Forty times a year we need an upright axle for a felt wheel that greases a rack, and the grease has to reach the felt through the axle. The axle hangs from a 3 mm plate with a 10.5 mm hole. Counted from the plate's underside, the wheel's middle is 14 mm down. The wheel is 22 mm wide with a 14 mm bore and turns at up to about 333 rpm with hardly any load. Grease arrives from above at up to 40 bar through an elbow with a 4 mm long M5 thread, and there are 25 mm from the plate's underside to the deck over it. A cable chain passes 45.5 mm below the plate.

Everything here but a cross hole and two flats is round about one axis, so it is turned from free-cutting bar and zinc-plated.

A 20 mm head carries the wheel from below. The journal is 13.9 mm, 0.1 mm under the bore, and 23.2 mm long, so the wheel keeps 1.2 mm of end play however hard the axle is tightened. Above it the axle steps down to an M10 thread. The step bears on a 2 mm washer under the plate, because the journal alone overlaps the 10.5 mm hole by less than 2 mm a side. The thread ends 9.5 mm above the plate's underside, enough for a thin nut and no taller than the elbow can stand. A spanner could not hold a plain round head while the nut is tightened or undone, so the head has two milled flats, 17 mm across, which still leave it 1.5 mm beyond the wheel's bore on each side.

Grease enters an M5 thread in the top and runs down a 4.2 mm bore. A 2 mm cross hole at the wheel's mid-height lets it out on both sides into the felt.

CAD program (CadQuery, mm):

```python
"""Felt axle."""

import cadquery as cq

TAP_DRILL = {3: 2.5, 4: 3.3, 5: 4.2, 6: 5, 8: 6.8, 10: 8.5, 12: 10.2, 16: 14.5, 20: 18.5}
FOOT_T = 15
FOOT_Z = 4
BEAM_Z = FOOT_Z + FOOT_T
BEAM_H = 85
SEAT_Z = BEAM_Z + BEAM_H
RACK_H = 24
MESH_Z = SEAT_Z + RACK_H / 2
FELT_W = 22
FELT_BORE = 14
FELT_BRACKET_Z = 130
AXLE_D = 10
AXLE_WASHER_T = 2
AXLE_FLATS = 17  # across the head's two, for a spanner


def turned(points):
    """A half section (diameter, z), revolved about Z."""
    return cq.Workplane("XZ").polyline([(d / 2, z) for d, z in points]).close().revolve(360, (0, 0, 0), (0, 1, 0))


AXLE_HEAD_Z = MESH_Z - FELT_W / 2 - 0.2 - FELT_BRACKET_Z  # Z counts from the bracket's underside
AXLE_THREAD, AXLE_BORE, AXLE_TAP, AXLE_PORT_Z = 9.5, (TAP_DRILL[5], 26), 6, MESH_Z - FELT_BRACKET_Z
AXLE_SECTION = [(0, AXLE_HEAD_Z - 3), (19, AXLE_HEAD_Z - 3), (20, AXLE_HEAD_Z - 2.5), (20, AXLE_HEAD_Z), (FELT_BORE - 0.1, AXLE_HEAD_Z),
                (FELT_BORE - 0.1, -AXLE_WASHER_T), (AXLE_D, -AXLE_WASHER_T), (AXLE_D, AXLE_THREAD - 0.8), (AXLE_D - 1.6, AXLE_THREAD), (0, AXLE_THREAD)]


def make_felt_axle():
    bore_d, bore_depth = AXLE_BORE
    port = cq.Workplane("YZ", origin=(FELT_BORE / 2, 0, AXLE_PORT_Z)).circle(2 / 2).extrude(-FELT_BORE)
    return (
        turned(AXLE_SECTION)
        .intersect(cq.Workplane("XY").box(2 * AXLE_FLATS, AXLE_FLATS, 60))  # cuts only the head, as all else is slimmer
        .copyWorkplane(cq.Workplane("XY", origin=(0, 0, AXLE_THREAD)))
        .cboreHole(bore_d, 5, AXLE_TAP, bore_depth)
        .cut(port)
    )


result = make_felt_axle()
```
